Two rockers in a bird automaton lift thin rods, and each needs a bearing. A rocker is a brass blade 1.5 mm thick, stood on edge. It swings up to 7 degrees on a level steel shoulder screw of 2.96 mm, whose length will be made to suit. Measured from the face of the post that the screw is fixed in, the blade's middle plane lies at 1.2 mm, and there is room along the screw up to 12 mm. The worst pad sits 29 mm to the side of the blade and lifts its rod by under 4 mm, so the blade's roll must not cost more than 0.2 mm there. The load is below 1 N at each pad. Build rate: 300 hubs a year.

Roll decides the length. With a 3.0 reamed bore on the 2.96 screw the play is 0.04. A bearing only as long as the blade is thick would let the pad drop by 0.04 / 1.5 x 29 = 0.8 mm, a fifth of the lift. At 10 long it is 0.04 / 10 x 29 = 0.12.

The post's face is close on one side, so nearly all of the length goes to the other. The first 1.9 is turned to 4.45 for a 4.5 hole in the blade, and the rest is 5.0. The step between them locates the blade and squares it while it is soldered. The end stands 0.08 off the post.

It is turned, reamed and parted off from brass bar, which runs well on the steel screw with a drop of oil.

The part in build123d (millimetres):

```python
"""Rocker hub, along z from its end by the post; z = 0 lies 0.08 off the post's face."""

from build123d import *

SEAM = 0.05  # in a seat that is soldered or glued
SHAKE = 0.15  # end play of arbors and levers
LEAD_IN = 0.3
ROCKER_T = 1.5
ROCKER_BORE = 3
ROCKER_HUB_D = 5
ROCKER_SEAT_D = 4.5
ROCKER_HUB_L = 10
POST_FLAT = 2.1
POST_SIDE = 3.3


def profile(*points):
    """Half of a turned piece, through (radius, z) points."""
    with BuildSketch(Plane.XZ) as half:
        with BuildLine():
            Polyline(*points, close=True)
        make_face()
    return half.sketch


def stepped(start, *steps, bore=0, edge=LEAD_IN):
    """Half of a stepped shaft from z = start: each step is (diameter, the z where it ends), and every outer corner is chamfered."""
    radii, heights = [bore / 2, *(d / 2 for d, _ in steps), bore / 2], [start, *(z for _, z in steps)]
    points = [(bore / 2, start)]
    for k in range(1, len(steps) + 1):
        r, low, high = radii[k], heights[k - 1], heights[k]
        first, last = (min(edge, (r - radii[n]) / 3, (high - low) / 4) for n in (k - 1, k + 1))
        points += [(r - first, low), (r, low + first)] if first >= 0.05 else [(r, low)]
        points += [(r, high - last), (r - last, high)] if last >= 0.05 else [(r, high)]
    return profile(*points, (bore / 2, heights[-1]))


HUB_END = POST_SIDE - POST_FLAT - SHAKE / 2  # from the blade's middle to the hub's end by the post
half = stepped(0, (ROCKER_SEAT_D - SEAM, HUB_END + ROCKER_T / 2), (ROCKER_HUB_D, ROCKER_HUB_L), bore=ROCKER_BORE, edge=0.1)

with BuildPart() as piece:
    revolve(half, Axis.Z)

result = piece.part
```
